- Adapter between the last joint of a robot arm and its tool flange.
- Datum: the face toward the joint, z = 0, with the tool toward −z.
- Joint: a 71.9 mm spigot enters 5.5 mm deep and covers everything behind it. Ten M3 screws on a 62 mm circle, at 30° steps without 0° and 180°, reach 4.5 mm past it. A 3 mm stop pin at 180° must stand 3 mm out of the seat. A radial M3 locking screw comes in at 0°, z = −2.75, with its head seated 37.3 mm from the axis.
- Tool flange: 75 mm across, face at z = −11, with a 55 mm bore and twelve M2.5 threads, 5.5 mm deep, on a 64 mm circle, the first at 15°.
- Wires: a loose loop, 43 mm across, passes through the middle.
- Load: 34 N m.
- IP54, indoors; 2,000 a year.

Since the joint's spigot covers the seat, the screws toward the tool must end flush. I countersink twelve M2.5 screws into the 5.5 mm floor. They sit at 15° between the M3 threads, which leaves about 4 mm of metal between a countersink and a thread. At 34 N m the most loaded one sees 2 × 34,000 / (12 × 32) = 177 N.

The M3 threads go right through the floor, so the screws' 4.5 mm is fully engaged and there is no blind end. The stop pin's hole lies on the same circle. It too goes right through and has no floor to set the pin's height, so it is reamed for a press fit, and the pin is pressed in against a stop that leaves 3 mm standing.

Outside, the ring follows the tool flange at 75 mm, which leaves a 1.5 mm wall round the recess. A collar 1.5 mm high enters the flange's bore and centres it. The 47 mm throat lets the loop of wires move. All of it is round, so it is turned from thick 6061 tube, drilled, reamed and tapped, then anodised.

The part in CadQuery (millimetres):

```python
"""Tool ring."""

import cadquery as cq

CLEAR = 2.9
COUNTERSINK = 5.5
LEAD = 0.4  # lead-in chamfers
PLAY = 0.02  # comes off the radius of each pilot
SPOT_FACE = 8
LOCATING_HOLE = 3.1

# Coupling
NECK = 37.5
BOLT = 3
BOLT_CIRCLE = 31
SPIGOT = 36
RECESS = 5.5

TOOL_R, TOOL_RING, TOOL_THROAT = 37.5, 11, 23.5
TOOL_ROOM = 27.5
TOOL_SCREW_CIRCLE = 32

pilot, end = TOOL_ROOM - PLAY, -TOOL_RING - 1.5
outside = [
    (TOOL_R, 0),
    (TOOL_R, 0.3 - TOOL_RING),
    (TOOL_R - 0.3, -TOOL_RING),
    (pilot, -TOOL_RING),
    (pilot, end + LEAD),
    (pilot - LEAD, end),
]
bore = [
    (SPIGOT + LEAD, 0),
    (SPIGOT, -LEAD),
    (SPIGOT, -RECESS),
    (TOOL_THROAT, -RECESS),
    (TOOL_THROAT, end),
]

# Ring, with the holes of coupling bolts, stop pin and tool screws in the floor of its recess
piece = (
    cq.Workplane("XZ")
    .polyline(outside + bore[::-1])
    .close()
    .revolve(360, (0, 0, 0), (0, 1, 0))
    .copyWorkplane(cq.Workplane("XY", origin=(0, 0, -RECESS)))
    .polarArray(BOLT_CIRCLE, 30, 300, 11)
    .hole(BOLT)
    .polarArray(TOOL_SCREW_CIRCLE, 15, 360, 12)
    .cskHole(CLEAR, COUNTERSINK, 90)
)

# Locating screw: a spot face under its head, and a radial hole
seat = cq.Workplane("YZ", origin=(NECK - 0.2, 0, -RECESS / 2))
piece = piece.cut(seat.circle(SPOT_FACE / 2).extrude(3))
piece = piece.cut(seat.circle(LOCATING_HOLE / 2).extrude(SPIGOT - NECK - 0.5))

result = piece
```
